Background: a robot's bumper arm presses a small push switch through this button. Heights run from the face of the switch's board.

- Switch: body top at 5.2; stem 2 × 3 mm, ending at 10, travel 2 mm, force 1.5 N.
- Housing: front wall from 9.05 to 10.4, with a round hole of 9.2 mm on the stem's axis. Inside, 13.1 mm is free along the stem's 3 mm side; along its 2 mm side, hooks stand 4.6 mm from the axis.
- The arm's edge, 1.6 mm thick, rests at 12.8 and swings in at a slight angle, so it pushes up to 3 mm off the axis. It stops on the housing's front.
- The button must not fall out, even if it comes loose from the stem.
- Dry, dusty rooms. Make 20,000 a year.

The button fills the gap between stem and arm and must stay captive. I make it a round ABS moulding, 8.4 mm across and 5.2 mm high, which leaves 0.4 mm all round in the housing's hole for dust and tilt.

Its front stands at 12.6, so the resting arm clears it by 0.2 mm. The rim is chamfered by 1.1 mm, which leaves a flat face of 3.1 mm radius for the off-centre push.

At the back, a socket 2.6 mm deep and 0.04 mm tighter than the stem holds it by a light press. The button doesn't depend on that grip: two lugs, 11.6 mm over their ends, lie behind the housing's front wall. They point along the stem's 3 mm side, because the hooks take the room on the other.

With the switch fully pressed, the back stops 0.2 mm short of the switch body. A core pin forms the socket, and the mould parts at the back.

The model, in build123d:

```python
"""Button. z = 0 is its open back."""

from math import radians, tan
from build123d import *

DRAFT = 1
GRIP = 0.04  # interference of the button on its stem
STEM_TOP = 10
SWITCH_STEM = (2, 3)
BUTTON_D, BUTTON_H, BUTTON_CHAMFER, BUTTON_DIMPLE, BUTTON_FRONT = 8.4, 5.2, 1.1, 0.7, 12.6
BUTTON_LUGS = 11.6
BUTTON_LUG_W = 4
BUTTON_LUG_T = 1
ON_FLOOR = (Align.CENTER, Align.CENTER, Align.MIN)


def lean(height, angle):
    """How far a drafted wall moves over its height."""
    return height * tan(radians(angle))


socket = STEM_TOP - (BUTTON_FRONT - BUTTON_H)
with BuildPart() as button:
    with BuildSketch(Plane.XZ):
        Polygon((0, 0), (BUTTON_D / 2, 0), (BUTTON_D / 2 - lean(BUTTON_H, DRAFT), BUTTON_H - BUTTON_CHAMFER), (BUTTON_D / 2 - BUTTON_CHAMFER, BUTTON_H),
                (BUTTON_DIMPLE, BUTTON_H), (0, BUTTON_H - BUTTON_DIMPLE / 2), align=None)
    revolve(axis=Axis.Z)
    # Two lugs keep it behind the housing's front wall
    Box(BUTTON_LUG_W, BUTTON_LUGS, BUTTON_LUG_T, align=ON_FLOOR)
    with BuildSketch():
        Rectangle(*[size - GRIP for size in SWITCH_STEM])
    extrude(amount=socket, mode=Mode.SUBTRACT)

result = button.part
```
